The load wheel of a driverless stacker needs something on its outer side to keep its bearings and its pressed-on tyre in the hub. All depths run outward from the wheel's inner face. The hub's 80 mm bore holds two bearings, which end at 53 mm with outer rings about 5 mm thick; the hub's face is at 65. The tyre's band has a bore of 126 mm, and a recess of 133 mm runs from 65 to the wheel's outer face at 70. A 58 mm axle nut reaches 64 mm, must turn freely and must stay accessible; the axle ends at 68. Side thrust reaches 1.5 kN. 400 a year.

One turned ring can hold both bearings and tyre. It is made of S355 hollow bar, so little is cut away for its open middle.

A spigot of 79.8 mm enters the hub's bore and reaches 12 mm in, to the outer bearing at 53. Its bore is 70 mm, so it presses on the outer ring alone. That also leaves 6 mm all round the nut, which can be tightened with the cap in place.

The flange is 132 mm across and 5 thick. It overlaps the tyre's band by 3 mm all round and fills the recess flush with the wheel's face, so nothing sticks out.

Three countersunk M6 screws on a 104 mm circle hold it. A thrust toward the truck pulls on them with 0.5 kN each, which is little for M6.

The model, in OpenSCAD:

```openscad
// Wheel cap.

$fn = 192;

WHEEL_W = 70;
HUB_RIM = 132;
HUB_W = 65;
WHEEL_SEAT = 17;
WHEEL_BEARING = [40, 80, 18];  // 6208-2RS

SCREW_D = 6;  // ISO10642
SCREW_CLEARANCE = 6.6;
SCREW_GRIP = 5;
SCREW_COUNT = 3;
SCREW_RING_R = 52;
SCREW_FIRST = 10;
SINK_R = 1.12 * SCREW_D + 0.2;

AXLE_NUT_Z = WHEEL_SEAT + 2 * WHEEL_BEARING[2];
CAP_PROFILE = [
    [35, AXLE_NUT_Z],
    [39.4, AXLE_NUT_Z],
    [39.9, AXLE_NUT_Z + 0.5],
    [39.9, HUB_W],
    [HUB_RIM / 2, HUB_W],
    [HUB_RIM / 2, WHEEL_W - 0.5],
    [HUB_RIM / 2 - 0.5, WHEEL_W],
    [37, WHEEL_W],
    [35, WHEEL_W - 2]
];

eps = 0.01;

// A countersunk through hole, with its screw's head flush at z = 0.
module screw_hole() {
    translate([0, 0, -SCREW_GRIP - 1])
        cylinder(d = SCREW_CLEARANCE, h = SCREW_GRIP + 2);
    translate([0, 0, -SINK_R])
        cylinder(r1 = 0, r2 = SINK_R + eps, h = SINK_R + eps);
}

difference() {
    rotate_extrude()
        polygon(CAP_PROFILE);
    for (k = [0 : SCREW_COUNT - 1])
        rotate([0, 0, SCREW_FIRST + 360 * k / SCREW_COUNT])
            translate([SCREW_RING_R, 0, WHEEL_W])
                screw_hole();
}
```
